A drone's motor plate hangs below the arm on four of these, and they set the motor square to the arm.

- Distance to hold: 52 mm, between the plate's upper face and the flat underside of a ring on the arm.
- Position: 23 mm along the arm and 37 across it from the rotor's axis, at each corner.
- An M4 screw enters 9 mm from above, another 8 mm from below.
- A motor controller stands between the four; its case comes within 7 mm of each one's axis.
- Load at peak speed, on each: 49 N of steady push, about ±460 N from the propeller's rocking at 150 Hz, and 46 N sideways from motor torque.
- Warm, damp air flows past.

Yearly need: 1,200.

Four equal lengths make the motor square, so what matters here is two flat, parallel ends 52 mm apart. Round 6061-T6 bar, faced at both ends on the lathe, gives that.

I choose 10 mm diameter. It leaves 2 mm to the controller and a shoulder 2.5 mm wide round each screw before the edge chamfer. The weakest section is the tapped end: 66 mm² under about 509 N is 8 MPa. The sideways 46 N bends the post, held at both ends, by 46 x 26 = 1.2 N m, or 12.5 MPa at the tapped end.

Both ends are tapped M4, 10 mm deep, so neither screw reaches the bottom, with a further 4 mm of drilled hole for the tap. The two ends are the same, so a post can't be fitted upside down. The edges are chamfered by 0.5.

The part in FreeCAD (millimetres):

```python
"""Motor post. Bears under an ear of a tube ring: four take thrust, torque and the propeller's rocking from plate to tube, and set the motor square to the arm."""

import FreeCAD as App
import Part
from FreeCAD import Vector

LEAD = 0.5  # lead-in chamfer
TAP_DRILL, POST_THREAD = {3: 2.5, 4: 3.3, 6: 5}, 2.5  # a post is tapped so many diameters deep
POD_BOTTOM = -92
MOTOR_POST_D = 10
TUBE_RING_FOOT = -36
PLATE_T = 4

POD_FOOT = POD_BOTTOM + PLATE_T
MOTOR_POST_L = TUBE_RING_FOOT - POD_FOOT
d = MOTOR_POST_D
length = MOTOR_POST_L
thread = 4

depth = POST_THREAD * thread
part = Part.makeCylinder(d / 2, length)
part = part.makeChamfer(LEAD, [e for e in part.Edges if isinstance(e.Curve, Part.Circle)])
for end, inward in ((Vector(0, 0, length), Vector(0, 0, -1)), (Vector(0, 0, 0), Vector(0, 0, 1))):
    part = part.cut(Part.makeCylinder(thread / 2, depth, end, inward))
    part = part.cut(Part.makeCylinder(TAP_DRILL[thread] / 2, depth + thread, end, inward))

result = part
Part.show(result)
```
